Two gears on parallel shafts, 147 mm apart, run in oil under an oval cover. This part is the cover's wall round one gear, as far as the line midway between the shafts; a second piece closes the other half.

- Datum: the shaft's axis and the outer face of the cover's mounting flange.
- The gear's tips run at a radius of 76.5 mm. The bolt on the shaft's end reaches 58.3 mm from the flange.
- M6 flange screws sit at a radius of 90 mm; their socket needs 7 mm round each.
- A flat lid of about 2 kg closes the far end.
- The whole head shakes at 37 Hz with about 12 g, so the lid pulls with some 250 N.
- It must be oil-tight.
- 80 a year.

Between the gear's tips at 76.5 mm and the sockets at 83 there are 6.5 mm for the wall and both its gaps. A 2 mm sheet with an inside radius of 79 takes the middle: 2.5 mm to the gear, 2 mm to a socket.

The piece is a U: a half circle round the shaft with two straight legs of 73.5 mm. Split this way, both halves are the same part, and their two seams fall on straight runs where they are easy to weld tight. The blank is a plain strip about 398 mm long, cut by laser from S235 and formed in small steps on the press brake.

Its width of 62.8 mm keeps the lid 4.5 mm off the shaft's bolt. The lid's 250 N at 62.8 mm is only 16 N m on a closed oval more than 160 mm across, so 2 mm is ample for strength.

The part in CadQuery (millimetres):

```python
"""Cover band."""

import cadquery as cq

SHEET_2 = 2
SHEET_4 = 4
HEAD_Y = 112
HEAD_T = 8
HEAD_OUT = HEAD_Y + HEAD_T
GEAR_MODULE = 3
GEAR_TEETH = 49
SHAFTS = ((150, 303), (150 + GEAR_MODULE * GEAR_TEETH, 303))
GASKET_GAP = 1.2
COVER_R = 79
COVER_Y = 188

reach = (SHAFTS[1][0] - SHAFTS[0][0]) / 2
outer_r = COVER_R + SHEET_2

result = (
    cq.Workplane("XY")
    .moveTo(-reach, -outer_r)
    .lineTo(0, -outer_r)
    .threePointArc((outer_r, 0), (0, outer_r))
    .lineTo(-reach, outer_r)
    .lineTo(-reach, COVER_R)
    .lineTo(0, COVER_R)
    .threePointArc((COVER_R, 0), (0, -COVER_R))
    .lineTo(-reach, -COVER_R)
    .close()
    .extrude(COVER_Y - HEAD_OUT - GASKET_GAP - SHEET_4)
)
```
